- Hangs the ankle drive of a powered prosthesis behind the shank frame, and lets the battery pass beneath.
- Datum: the frame's flat rear face, 60 mm wide, level with the pivot. The battery bay, 45 mm wide, is open in this face and leaves a 7.5 mm rim on either side. The pivot axis runs crosswise, 37 mm from the face.
- The drive is 42 mm round, with flats 38 mm apart from 12 mm above the pivot to 8 mm below, and a 29 mm round waist from there to 17 mm below. It swings 1.9 to 5.6 degrees from parallel, lower end toward the frame.
- Two flanged bushes carry it: 10 mm bore, 12 outside, 7 long, flange 18 x 1.
- The frame has M4 threads at 26.25 mm to either side and 22 mm above and below the datum, and 4 mm dowels at 26.25 mm, level with it, standing 4.5 mm proud.
- Battery covers 46 mm wide slide beneath. The tilted pack, 43.5 mm wide, rises 9.3 mm from the face.
- Load: 2.5 kN along the leg, at every step.
- Five a year; dry, some sweat.

The pull acts 37 mm from the frame, so it tips the yoke with 92 Nm. Over the 49 mm from the far screws to the opposite edge, that is about 0.95 kN in each of two M4 screws. The dowels take the 2.5 kN along the leg.

It is milled from 7075-T6, as one piece keeps both bush bores in line. The two lugs are 6.5 mm thick and stand 40.1 mm apart: the drive's flats, two bush flanges and 0.1 mm of play. At its 28 mm root a lug sees 1250 N x 24.5 mm / 849 mm³ = 36 MPa.

The feet are 12.5 mm high, with an arch 46.4 mm wide and 10 mm high between them. That clears the tilted pack by 0.7 mm. The roof left above the arch is 2.5 mm thick, with a 38 by 44 mm window. Each lug has a 10 mm lightening hole.

The model, in FreeCAD:

```python
"""Rear yoke.

The origin lies on the pivot axis, midway between the lugs. y points toward the frame, whose rear face is at y = 37,
and z points up the leg. FORWARD thus points away from the frame here.
"""

import math
import FreeCAD as App
import Part
from FreeCAD import Vector

INNER = Vector(1, 0, 0)
FORWARD = Vector(0, -1, 0)
SIDES = (-1, 1)


def polar(radius, degrees):
    return Vector(0, radius * math.cos(math.radians(degrees)), radius * math.sin(math.radians(degrees)))


END_PLAY = 0.1
LEAD_IN = 0.4
CLEARANCE = {2.5: 2.9, 3: 3.4, 4: 4.5, 5: 5.5, 6: 6.6, 10: 10.5}
DRILL_POINT, REAM_STOCK, REAM_SHORT = 140, 0.1, 0.6

PIVOT_D = 10
BUSH_WALL = 1  # ISO 3547 flanged bushes, lined with PTFE; the flanges take the side thrust
FRAME_W = 60
BAY_W = 45
CORNER_R = 4.2
WALL_X = (FRAME_W + BAY_W) / 4
COVER_PLAY = 0.2
COVER_TONGUE_W = 46

# From the frame: the pivot, the top of the base, and the roof of the arch between the feet;
# then the arch's width and the window in its roof.
HEIGHT, BASE, ARCH = 37, 12.5, 10  # the pack passes under it
ARCH_W = COVER_TONGUE_W + 2 * COVER_PLAY
WINDOW = (38, 44)
YOKE_L, YOKE_SCREW_Z = 54, 22
LUG_R, LUG_T, LUG_ROOT, LUG_HOLE_Y, LUG_HOLE_D = 10, 6.5, 14, 17, 10
HOUSING_FLATS = 38
LUG_GAP = HOUSING_FLATS + 2 * BUSH_WALL + END_PLAY
DOWEL_D = 4
DOWEL_PROUD = 4.5
DOWEL_SLIP = 0.03


def reamed(mouth, way, d, depth):
    """The tools for a reamed blind hole: countersink, reamer, drill and drill point."""
    r = d / 2
    drill_r, drill_depth = r - REAM_STOCK, depth + REAM_SHORT
    point = drill_r / math.tan(math.radians(DRILL_POINT / 2))
    return [
        Part.makeCone(r + LEAD_IN, r, LEAD_IN, mouth, way),
        Part.makeCylinder(r, depth, mouth, way),
        Part.makeCylinder(drill_r, drill_depth, mouth, way),
        Part.makeCone(drill_r, 0, point, mouth + way * drill_depth, way),
    ]


def tangent_point(centre, radius, point, side):
    """Where a line from the point touches the circle; side 1 lies anticlockwise of the point, seen from the centre."""
    reach = point - centre
    angle = math.degrees(math.atan2(reach.z, reach.y) + side * math.acos(radius / reach.Length))
    return centre + polar(radius, angle)


base = HEIGHT - BASE
roots = [Vector(0, base, s * LUG_ROOT) for s in SIDES]
tips = [tangent_point(Vector(0, 0, 0), LUG_R, root, s) for root, s in zip(roots, SIDES)]

# Lugs
outline = Part.makePolygon([
    tips[0],
    roots[0],
    Vector(0, base, -YOKE_L / 2),
    Vector(0, HEIGHT, -YOKE_L / 2),
    Vector(0, HEIGHT, YOKE_L / 2),
    Vector(0, base, YOKE_L / 2),
    roots[1],
    tips[1],
])
arc = Part.Arc(tips[1], Vector(0, -LUG_R, 0), tips[0]).toShape()
lug = Part.Face(Part.Wire(outline.Edges + [arc])).extrude(INNER * LUG_T)
root_edges = [
    e for e in lug.Edges
    if abs(e.CenterOfMass.y - base) < 1e-3 and abs(abs(e.CenterOfMass.z) - LUG_ROOT) < 1e-3
]
lug = lug.makeFillet(CORNER_R, root_edges)
lugs = [lug.translated(Vector(x, 0, 0)) for x in (LUG_GAP / 2, -LUG_GAP / 2 - LUG_T)]

# Base with its window
plate = Part.makeBox(FRAME_W, BASE, YOKE_L, Vector(-FRAME_W / 2, base, -YOKE_L / 2))
window = Part.makeBox(WINDOW[0], BASE, WINDOW[1], Vector(-WINDOW[0] / 2, base, -WINDOW[1] / 2))
window = window.makeFillet(CORNER_R, [e for e in window.Edges if e.BoundBox.YLength > BASE / 2])
fork = plate.cut(window).multiFuse(lugs).removeSplitter()

# Arch between the feet
fork = fork.cut(Part.makeBox(ARCH_W, ARCH, YOKE_L, Vector(-ARCH_W / 2, HEIGHT - ARCH, -YOKE_L / 2)))

# Bush bore and lightening holes
holes = [
    Part.makeCylinder(PIVOT_D / 2 + BUSH_WALL, FRAME_W, Vector(-FRAME_W / 2, 0, 0), INNER),
    Part.makeCylinder(LUG_HOLE_D / 2, FRAME_W, Vector(-FRAME_W / 2, LUG_HOLE_Y, 0), INNER),
]
# Screws
for t in SIDES:
    for s in SIDES:
        mouth = Vector(s * WALL_X, HEIGHT, t * YOKE_SCREW_Z)
        holes.append(Part.makeCylinder(CLEARANCE[4] / 2, BASE + 0.5, mouth, FORWARD))
# Dowels
for s in SIDES:
    holes += reamed(Vector(s * WALL_X, HEIGHT, 0), FORWARD, DOWEL_D + DOWEL_SLIP, DOWEL_PROUD + 0.2)

for hole in holes:
    fork = fork.cut(hole)

result = fork.removeSplitter()
Part.show(result)
```
